This shaft turns a coolant pump's impeller from a motor above the tank lid, with no bearing in the gritty liquid. In mm above the lid's top face, a 6204 bearing (20 bore) stands at 33 to 47, the rotor core (24 bore) at 81 to 137, a 6202 (15 bore) at 161 to 172 and a fan (12 bore, one flat 5 off axis) at 194 to 216 before a circlip; a 15.5 bore slinger at 15 and V-rings at 27 (15.5 to 17.5 shafts) and 183 (13.5 to 15.5) ride on it, and the 22 high impeller (12 bore, round for the top 3.5, then with two flats 10 apart) hangs from 218 below on an M5 screw with up to four 0.25 shims. It runs at 3,400 rpm with 1.05 N m, 3.1 at starting, and 85 N of side load on the impeller, which has 3 mm of radial room; 3,000 a year.

Side load at the far end sets the diameter. The impeller's middle is 270 mm below the lower bearing's, so a 17 mm steel section bends 85 × 270³ / (3 × 206,000 × 4,100) = 0.66 mm, against 3 mm of room. A 12 mm one would bend four times as far and nearly touch. A stronger steel would bend just as much, so C45 will do.

The shaft is turned from 26 mm bar, which leaves a collar at full size. The lower bearing seats against one of its faces and the rotor core against the other. From there the steps fall toward both ends, so each part slides on from its own side.

Only the bearing and rotor seats are ground. The rotor's is 0.04 mm over its bore, and that press fit carries the torque.

The foot ends at least 1 mm inside the impeller's hub with any number of shims, so the screw always clamps the hub.

CAD program (CadQuery, mm):

```python
"""Shaft."""

import cadquery as cq

PITCH = {2.5: 0.45, 4: 0.7, 5: 0.8, 6: 1}
RUN_OUT = 3  # drilled beyond a blind thread
SEAT_H = 44
SPIGOT_H, RECESS = 3, 2
DECK = SEAT_H + SPIGOT_H
LOWER_BEARING, UPPER_BEARING = (20, 47, 14), (15, 35, 11)  # ISO 15 sizes 6204 and 6202, sealed
COLUMN_L = 220
JOINT = RECESS - COLUMN_L  # level of the volute's joint
IMPELLER_H = 22
FRAME_L = 124
FRAME_TOP = SEAT_H + FRAME_L
CORE_L = 56
CORE_Z = 109
ROTOR_BORE = 24
UPPER_SEAT = FRAME_TOP - 7
FAN_Z = 194
FAN_H = 22
SHAFT_D, END_D, COLLAR_D, LEAD_IN, SHAFT_FOOT = 17, 12, 26, 0.5, JOINT - IMPELLER_H + 1  # ends inside the hub, with any number of shims
LOWER_JOURNAL, UPPER_JOURNAL = LOWER_BEARING[0] + 0.01, UPPER_BEARING[0] + 0.01  # k6
SHAFT_STEPS = [(END_D, JOINT), (SHAFT_D, DECK - LOWER_BEARING[2] - LEAD_IN), (LOWER_JOURNAL, DECK), (COLLAR_D, CORE_Z - CORE_L / 2),
               (ROTOR_BORE + 0.04, CORE_Z + CORE_L / 2 + 1), (20, UPPER_SEAT), (UPPER_JOURNAL, UPPER_SEAT + 12), (UPPER_JOURNAL - 2 * LEAD_IN, FAN_Z),
               (END_D, FAN_Z + FAN_H + 4)]
END_TAP = (5, 10)  # the impeller screw takes 1.5 Nm
FLAT = 5
FLAT_START = 3
CLIP_Z, CLIP_GROOVE, CLIP_SLOT = FAN_Z + FAN_H, 11.5, 1.1  # DIN 471 12 x 1


def tapped(d, depth, z):
    """A blind tapped hole, up from its mouth at z."""
    mouth = cq.Workplane("XY", origin=(0, 0, z))
    thread = mouth.circle(d / 2).extrude(depth)
    drilled = mouth.circle((d - PITCH[d]) / 2).extrude(depth + RUN_OUT)
    return thread.union(drilled)


def shaft_profile():
    """(r, z) from foot to top; each step but the collar has a lead-in toward its nearer end."""
    points, low = [], SHAFT_FOOT
    for d, high in SHAFT_STEPS:
        r, tip = d / 2, d / 2 - LEAD_IN
        points += [(tip, low), (r, low + LEAD_IN)] if low < DECK else [(r, low)]
        points += [(r, high - LEAD_IN), (tip, high)] if low > DECK else [(r, high)]
        low = high
    return list(dict.fromkeys((round(r, 3), z) for r, z in points))


shaft = (
    cq.Workplane("XZ")
    .polyline([(0, SHAFT_FOOT), *shaft_profile(), (0, SHAFT_STEPS[-1][1])])
    .close()
    .revolve(360, (0, 0, 0), (0, 1, 0))
)

clip_groove = (
    cq.Workplane("XY", origin=(0, 0, CLIP_Z))
    .circle(END_D)
    .circle(CLIP_GROOVE / 2)
    .extrude(CLIP_SLOT)
)
shaft = shaft.cut(clip_groove)

# drives the fan
fan_flat = cq.Workplane("XY", origin=(FLAT + 2, 0, FAN_Z)).box(4, END_D, 2 * FAN_H, centered=(True, True, False))
shaft = shaft.cut(fan_flat)

# drive the impeller
impeller_flats = (
    cq.Workplane("XY", origin=(0, 0, JOINT - FLAT_START - IMPELLER_H))
    .pushPoints([(FLAT + 2, 0), (-FLAT - 2, 0)])
    .box(4, END_D, IMPELLER_H, centered=(True, True, False))
)
shaft = shaft.cut(impeller_flats)

shaft = shaft.cut(tapped(*END_TAP, SHAFT_FOOT))

result = shaft
```
